Once a coil side lies in its stator slot, the slot must be closed on the side of the rotor. The closure keeps the wires in and insulates them from the tips of the teeth.

- Room inside the slot's 0.25 mm lining: 6.1 mm wide at 39 mm from the motor's axis, 7.7 mm wide at 43.5. The lining's edges end at 39.
- Tooth tips lie inside radius 39 and leave a 2.4 mm mouth. Nothing may enter the mouth, since the rotor runs just below.
- Core 80 mm long; the lining stands 4 mm out at each end.
- It is pushed in from the end, together with the coil, and varnished.
- 110 °C in service, 120 °C at the cut-out; 300 V.
- Quantity: 54,000 a year.

A flat strip would close the mouth but leave a short path to the tooth tips past the lining's edges. This wedge is a U instead. Its base spans the slot at radius 39 and its legs run 4.5 mm up inside the lining, so any path from copper to tooth must go round that lap.

The legs flare with the slot, from 6.1 to 7.7 mm across. The base rests on the tooth tips, which it overlaps by 1.9 mm on each side of the 2.4 mm mouth, and cannot drop through. Rounded corners of 1 mm help it slide in.

Polyester 0.5 mm thick is stiff enough to push 88 mm along the slot and suits the 120 °C limit. The section is constant, so it is drawn as a long profile and sawn to the lining's length.

The model, in build123d:

```python
"""Slot wedge."""

import math
from build123d import *

SHEET = 0.5
SHEETS = 160
STACK = SHEET * SHEETS
SLOTS = 18
TOOTH = 7
SLOT_FROM = 39
SLOT_HALF = math.radians(180 / SLOTS)
LINER_T, LINER_OUT, WEDGE_T, WEDGE_LAP, WEDGE_R = 0.25, 4, 0.5, 4.5, 1  # the wedge is a U whose legs lap the liner inside


def outline(*corners, plane=Plane.XY):
    """A closed sketch through corners (u, v), or (u, v, radius) where one is rounded."""
    with BuildSketch(plane) as sketch:
        with BuildLine():
            Polyline(*[c[:2] for c in corners], close=True)
        make_face()
        for radius in {c[2] for c in corners if len(c) == 3}:
            fillet([v for v in sketch.vertices() if any(c[2:] == (radius,) and math.dist(c[:2], (v.X, v.Y)) < 1e-4 for c in corners)], radius)
    return sketch.sketch


def slot_side(x, inset=0):
    """Half the width of a stator slot at x from the axis: the teeth have parallel sides."""
    return x * math.tan(SLOT_HALF) - (TOOTH / 2 + inset) / math.cos(SLOT_HALF)


def wedge_shape(inset):
    """The part of a lined slot that the wedge's U takes in, less inset."""
    start, end = SLOT_FROM + inset, SLOT_FROM + WEDGE_LAP
    narrow, wide = slot_side(start, LINER_T + inset), slot_side(end, LINER_T + inset)
    return outline((start, narrow, WEDGE_R - inset), (start, -narrow, WEDGE_R - inset), (end, -wide), (end, wide))


outer, inner = wedge_shape(0), wedge_shape(WEDGE_T)
with BuildPart() as wedge:
    with BuildSketch():
        add(outer)
        add(inner, mode=Mode.SUBTRACT)
    extrude(amount=STACK + 2 * LINER_OUT)

result = wedge.part
```
